While a cabinet's isolator is on, its door must stay shut. This part, on the back of the door, holds it by the isolator's shaft.

Depths are from the door's outer face, on the handle's axis. The door is 2 mm thick. The handle's coupler, 36 mm in diameter, turns behind it and ends at 34 mm. The isolator's shaft, 10 mm square, comes from the rear into the coupler and carries a cross pin, 5 x 32 mm, at 28 mm. The pin lies level at off and upright at on. Only within some 5 degrees of off may the door come away.

Four 4.2 mm screws go forward through the door at ±16 mm across and ±31 mm in height. An M10 ball plunger must press on the coupler from above, at 18 mm depth.

The hinge is 381 mm to the side. Someone may pull with 300 N at the lock, 548 mm from the hinge. 150 pieces a year.

The pin itself can be the bolt if the door carries a plate with a keyhole behind it. I fold that plate as a bridge over the coupler from 3 mm galvanised DX51D, 50 mm wide, with a foot above and below for the door's screws. Its flats clear the coupler by 1.5 mm for the sake of its bends, which have an inside radius of 3 mm. With flats at 1 mm, the bends would leave the coupler's sharp rear edge only 3 - √(2² + 2²) = 0.17 mm, which the handle's play can use up. At 1.5 mm they leave it 3 - √(1.5² + 1.5²) = 0.88 mm.

The keyhole is a 22 mm circle for the shaft, crossed by a level slot of 37 x 8 mm. The 32 mm pin passes the slot up to about 5 degrees from off; beyond that its ends catch on the plate. The slot is 2.5 mm longer than the pin at each end, because the door swings on an arc and shifts sideways by about 0.9 mm as the pin passes.

A 300 N pull becomes 300 x 548 / 381 = 431 N here, half on each side of the keyhole. Bending 8.5 mm from the wall, that gives 216 x 8.5 / (50 x 3² / 6) = 24 MPa. The feet bend more: the screws stand 20 mm from the keyhole's edge, and their holes leave 41 mm of width, so that there it is up to 216 x 20 / (41 x 3² / 6) = 70 MPa. Even soft DX51D bears twice that before it yields.

The upper wall is tapped M10 for the plunger. Three millimetres hold only two turns, so a nut locks it.

The part in FreeCAD (millimetres):

```python
"""Interlock bridge. The cross pin passes its keyhole only when the switch is off. Its upper wall carries the handle's detent."""

import FreeCAD as App
import Part
from FreeCAD import Vector

SHEET = 2  # the door's thickness
STRAP = 3  # the bridge's thickness
CLEAR = {3: 3.4, 4: 4.5, 5: 5.5, 6: 6.6, 8: 9, 10: 11, 12: 13.5}
BASE_SCREWS = [(x, y) for x in (-16, 16) for y in (-31, 31)]
COUPLER_D = 36
COUPLER_BACK = -34
CROSS_PIN_L = 32
BRIDGE_SIZE, BRIDGE_GAP, KEYHOLE_D, KEYHOLE_W = (50, 80), 1.5, 22, 8  # the gap keeps the bends off the coupler's rear edge
HANDLE_DETENT_Z = -18


def edges_at(shape, corners):
    """Edges along x whose middles lie at the given (y, z) corners."""
    middles = [Vector(0, y, z) for y, z in corners]
    return [e for e in shape.Edges if any((e.CenterOfMass - m).Length < 0.01 for m in middles)]


t, foot = STRAP, -SHEET - STRAP / 2
wall, back, toe = COUPLER_D / 2 + BRIDGE_GAP + t / 2, COUPLER_BACK - BRIDGE_GAP - t / 2, BRIDGE_SIZE[1] / 2

# Faces of the strap, either side of its middle line
wall_in, wall_out = wall - t / 2, wall + t / 2
foot_low, foot_top = foot - t / 2, foot + t / 2
back_low, back_top = back - t / 2, back + t / 2

outline = [
    (-toe, foot_low), (-wall_out, foot_low), (-wall_out, back_low),
    (wall_out, back_low), (wall_out, foot_low), (toe, foot_low),
    (toe, foot_top), (wall_in, foot_top), (wall_in, back_top),
    (-wall_in, back_top), (-wall_in, foot_top), (-toe, foot_top),
]
points = [Vector(-BRIDGE_SIZE[0] / 2, y, z) for y, z in outline]
section = Part.Face(Part.makePolygon(points + points[:1]))
part = section.extrude(Vector(BRIDGE_SIZE[0], 0, 0))

# Bent to an inside radius of t at each corner
inner = [(s * y, z) for s in (-1, 1) for y, z in ((wall_out, foot_low), (wall_in, back_top))]
outer = [(s * y, z) for s in (-1, 1) for y, z in ((wall_in, foot_top), (wall_out, back_low))]
part = part.makeFillet(t, edges_at(part, inner))
part = part.makeFillet(2 * t, edges_at(part, outer))

# Keyhole
slot_l = CROSS_PIN_L + 5
keyhole = Part.makeCylinder(KEYHOLE_D / 2, 2 * t, Vector(0, 0, back - t))
slot = Part.makeBox(slot_l, KEYHOLE_W, 2 * t, Vector(-slot_l / 2, -KEYHOLE_W / 2, back - t))
part = part.cut(keyhole.fuse(slot).removeSplitter())

for x, y in BASE_SCREWS:
    part = part.cut(Part.makeCylinder(CLEAR[4] / 2, 2 * t, Vector(x, y, foot - t)))

part = part.cut(Part.makeCylinder(10 / 2, 2 * t, Vector(0, wall - t, HANDLE_DETENT_Z), Vector(0, 1, 0)))  # M10

result = part
Part.show(result)
```
